- Encloses and cools the motor controller on a drone's arm. Datum: the centre of its seat, X along the arm, Y along the rotors' downwash, Z away from the arm.
- It closes a tray whose rim is 107 mm along X and 60 mm along Y. Fixing points are M4 threads in the arm behind the tray, at X = ±47, Y = 0.
- The circuit board is 82 × 50 × 1.6 mm, with its parts facing the arm and its flat back free to shed heat. The tray has room for tall parts. It is open toward the arm for the leads, so water gets in; the board is potted up to its screw terminals.
- The board gives the motor 40 A in hover and 85 A at peak, from a 52 V supply.
- A signal light sits on the end at X = -53. Its 2.8 mm light pipe enters at Y = 11, Z = 7.
- A pod cover begins at X = 54.5.
- Spray, dust and hosing.
- Needed: 320,000 a year.

Heat decides this part. The board's flat back is bedded on the inside of a 2.5 mm aluminium floor, and fourteen fins stand on the other side. They run along Y, so the downwash blows through them. Each is 52 mm long and 10 mm high, which gives 14 × 2 × 52 × 10 = 14,600 mm² of flank.

Die casting in A380 makes box and fins in one shot. The fins are 2.6 mm thick at 6 mm pitch and taper 3 degrees each side, so that they leave the die. The box is 106 × 58 mm and 14 mm deep to the fins' feet. Solid posts at X = ±47 carry the screws' clamping force down to the seat. They stand outside the last fins, and their heads are sunk 2.5 mm. All holes are cast, so nothing is machined. A notch in the inner end admits the light pipe. Paint protects the metal. The seat has no gasket, since the potting keeps water off the board. But the terminals stand bare above the potting, at 52 V, and so do the wire ends of the tall capacitors, which reach into the tray. Spray and hose water that come in from the arm would carry current from pole to pole there, and eat the copper away. So once the arm's leads are screwed on, and before the case closes its tray, terminals, lugs and wire ends are covered with alkoxy-curing silicone sealant, right up to the leads' insulation. This kind does not attack copper, as acetic and oxime-curing ones can. Whoever changes a lead cuts the sealant away and coats the terminal afresh.

The part in CadQuery (millimetres):

```python
"""Controller case."""

import cadquery as cq

WALL = 2.5  # the floor, and how deep the screw heads are sunk
CAST_DRAFT = 1.5
ESC_L = 108
ESC_W = 58
ESC_H = 14
ESC_SCREW = 47
ESC_FINS, ESC_FIN_PITCH, ESC_FIN_H = 14, 6, 10

SCREWS = [(ESC_SCREW, 0), (-ESC_SCREW, 0)]


def panel(length, width, radius):
    return cq.Sketch().rect(length, width).vertices().fillet(radius)


def level(z):
    return cq.Workplane("XY", origin=(0, 0, z))


def light_window():
    """Lets the board's lamp shine into the light guide."""
    return level(0).center(2.5 - ESC_L / 2, 11.25).rect(5, 7.5).extrude(9.5, taper=4)


case = (
    level(0)
    .placeSketch(panel(ESC_L - 2, ESC_W, 5))
    .extrude(ESC_H, taper=CAST_DRAFT)
    .faces(">Z")
    .edges()
    .fillet(2)
)

# water gets in here: bare terminals and wire ends are coated with silicone once the leads are on
pocket = (
    level(0)
    .placeSketch(panel(ESC_L - 6.5, ESC_W - 4.5, 3))
    .extrude(ESC_H - WALL, taper=3)
    .faces(">Z")
    .edges()
    .fillet(1)
)
case = case.cut(pocket)

fins = (
    level(ESC_H)
    .rarray(ESC_FIN_PITCH, 1, ESC_FINS, 1)
    .rect(2.6, ESC_W - 6)
    .extrude(ESC_FIN_H, taper=3)
)
case = case.union(fins)

for x, y in SCREWS:
    boss = (
        level(ESC_H - WALL)
        .placeSketch(panel(ESC_L / 2 + 3 - ESC_SCREW, 11, 2))
        .extrude(WALL - ESC_H, taper=3)
        .translate((x, y, 0))
    )
    case = case.union(boss)

screw_holes = level(0).pushPoints(SCREWS).circle(5.4 / 2).extrude(ESC_H, taper=2)
head_recesses = level(ESC_H).pushPoints(SCREWS).circle(8.4 / 2).extrude(-WALL, taper=4)

result = case.cut(screw_holes).cut(head_recesses).cut(light_window())
```
